Design the cap over the place where a power lead and an encoder lead leave a motor, for 50,000 motors a year. It stands on a flat seat that spans two castings, with their joint 17 mm behind its front face; M2.5 threads, 3.5 mm deep, lie 7 and 23.5 mm back at ±14 mm. The leads, 5.5 mm across, run forward at ±3.8 mm, 4.2 mm above the seat, and their cores drop through openings up to 17 mm wide, the last ending 29 mm back. At the front a rubber grommet has a neck 16 wide and 8.8 high and a lip 19.4 x 11.6 x 2, and needs 0.6 mm of squeeze in height; behind it, from 4.4 to 6.4 mm, stands a lower clamp jaw 3.8 high with seats at 2 mm. Each lead may be pulled with 40 N at 100 °C. There is room for 37 mm of length and 24 of height.

One moulding in PA6-GF30 can cover, seal and clamp at once, if the four screws that hold it also do the squeezing.

The roof's inside is 11 mm above the seat, 0.6 less than the grommet's lip, and the front window is 8.2 mm high for an 8.8 mm neck. Behind the lip a 2 mm jaw hangs from the roof. Its two round seats end 6.4 mm up, which leaves 4.4 mm for each 5.5 mm jacket, while 0.8 mm stays open between the jaws so that they bite the leads and not each other.

Walls of 2 mm under a 13 mm height, a length of 32 and a width of 35 cover both openings and the joint. M2.5 x 8 screws stand on floors 4.5 mm thick and reach 3.5 mm into the metal. Their pockets are open to the top and sides, so the mould needs no slides for them. Bays between the screws core out thick plastic, and the walls have 1° of draft.

The part in CadQuery (millimetres):

```python
"""Hood."""

import math
import cadquery as cq

EDGE_R = 0.8
LEAD_IN = 0.4
HOOD_L, HOOD_W, HOOD_H, HOOD_TOP_W, HOOD_SKIRT, HOOD_SLOPE = 32, 35, 13, 24, 4, 6
HOOD_SCREWS = [(x, y) for x in (-7, -23.5) for y in (-14, 14)]
HOOD_HOLE = 2.9
POCKET_W = 6
POCKET_FLOOR = 4.5
HOOD_WALL, HOOD_DRAFT, CHANNEL_W, BAY_L = 2, 1, 18, 6
CABLE_D, CABLE_Y, CABLE_Z = 5.5, 3.8, 4.2
SLEEVE_D = 7.2
WINDOW_W = 16
WINDOW_H = 8.2
LIP_W = 19.4
LIP_T = 2
GROMMET_NECK = HOOD_WALL + 0.2
JAW_AT, JAW_T, JAW_R, JAW_GAP, BITE = GROMMET_NECK + LIP_T + 0.2, 2, 3.2, 0.8, 0.55


def tan(angle):
    return math.tan(math.radians(angle))


def hood_form(inset=0):
    """The hood's outside; with an inset, the room under walls of that thickness."""
    length, width, height = HOOD_L - 2 * inset, HOOD_W - 2 * inset, HOOD_H - inset
    outline = cq.Sketch().rect(length, width).vertices().fillet(EDGE_R)
    form = (
        cq.Workplane("XY", origin=(-HOOD_L / 2, 0, 0))
        .placeSketch(outline)
        .extrude(height, taper=HOOD_DRAFT)
    )
    slopes = [
        cq.Plane(
            (0, side * HOOD_TOP_W / 2, HOOD_H),
            (1, 0, 0),
            (0, side * (HOOD_H - HOOD_SKIRT), (HOOD_W - HOOD_TOP_W) / 2),
        )
        for side in (-1, 1)
    ]
    slopes.append(cq.Plane((HOOD_SLOPE - HOOD_L, 0, HOOD_H), (0, 1, 0), (-1, 0, 1)))
    for slope in slopes:
        form = form.cut(
            cq.Workplane(slope).workplane(offset=-inset).rect(4 * HOOD_L, 4 * HOOD_L).extrude(HOOD_L)
        )
    return form


def hood_pockets():
    """Pockets for the screw heads, open to the top and the sides."""
    rise = HOOD_H + 1 - POCKET_FLOOR
    return (
        cq.Workplane("XY", origin=(0, 0, POCKET_FLOOR))
        .pushPoints([(x, y + math.copysign(POCKET_W / 2, y)) for x, y in HOOD_SCREWS])
        .slot2D(2 * POCKET_W, POCKET_W, 90)
        .extrude(rise, taper=-HOOD_DRAFT)
    )


def trapezoid(plane, width, height):
    """A drafted outline standing on the plane's x axis."""
    top = width / 2 - height * tan(HOOD_DRAFT)
    return plane.polyline([(-width / 2, 0), (width / 2, 0), (top, height), (-top, height)]).close()


def jaw_seats(side):
    """The two round seats of the upper (1) or lower (-1) jaw, across the leads."""
    reach = CABLE_D / 2 - BITE
    half = math.sqrt(JAW_R**2 - (JAW_R - reach) ** 2)
    seats = cq.Workplane("YZ")
    for y in (-CABLE_Y, CABLE_Y):
        seats = (
            seats.moveTo(y - half, CABLE_Z)
            .threePointArc((y, CABLE_Z + side * reach), (y + half, CABLE_Z))
            .close()
        )
    return seats


def hood_hollow():
    """Cable channel, side bays, the grommet's seat and window, the room under the jaw, and the screw holes."""
    window = (
        trapezoid(cq.Workplane("YZ", origin=(1, 0, 0)), WINDOW_W, WINDOW_H)
        .extrude(-HOOD_WALL - 2)
        .edges("|X and >Z")
        .fillet(SLEEVE_D / 2)
        .intersect(hood_form())
    )

    middle = (HOOD_SCREWS[0][0] + HOOD_SCREWS[-1][0]) / 2
    hollow = cq.Workplane("XY")
    for x, length, width in (
        (-HOOD_L, 2 * (HOOD_L - JAW_AT - JAW_T), CHANNEL_W),
        (middle, BAY_L, HOOD_W),
        (-HOOD_L, 3.7 * HOOD_WALL, HOOD_W),
        (0, 2 * JAW_AT, LIP_W + 0.6),
    ):
        hollow = hollow.moveTo(x, 0).rect(length, width).extrude(HOOD_H, taper=HOOD_DRAFT)

    under_jaw = trapezoid(cq.Workplane("YZ"), CHANNEL_W, CABLE_Z + JAW_GAP / 2).extrude(-HOOD_L / 2)
    holes = (
        cq.Workplane("XY")
        .pushPoints(HOOD_SCREWS)
        .circle(HOOD_HOLE / 2 + POCKET_FLOOR * tan(HOOD_DRAFT))
        .extrude(POCKET_FLOOR, taper=HOOD_DRAFT)
    )
    return (
        hollow.union(under_jaw)
        .union(jaw_seats(1).extrude(-HOOD_L / 2))
        .intersect(hood_form(HOOD_WALL))
        .union(window)
        .union(holes)
    )


hood = (
    hood_form()
    .faces(">Z")
    .edges()
    .fillet(LEAD_IN)
    .cut(hood_pockets())
    .cut(hood_hollow())
)

result = hood
```
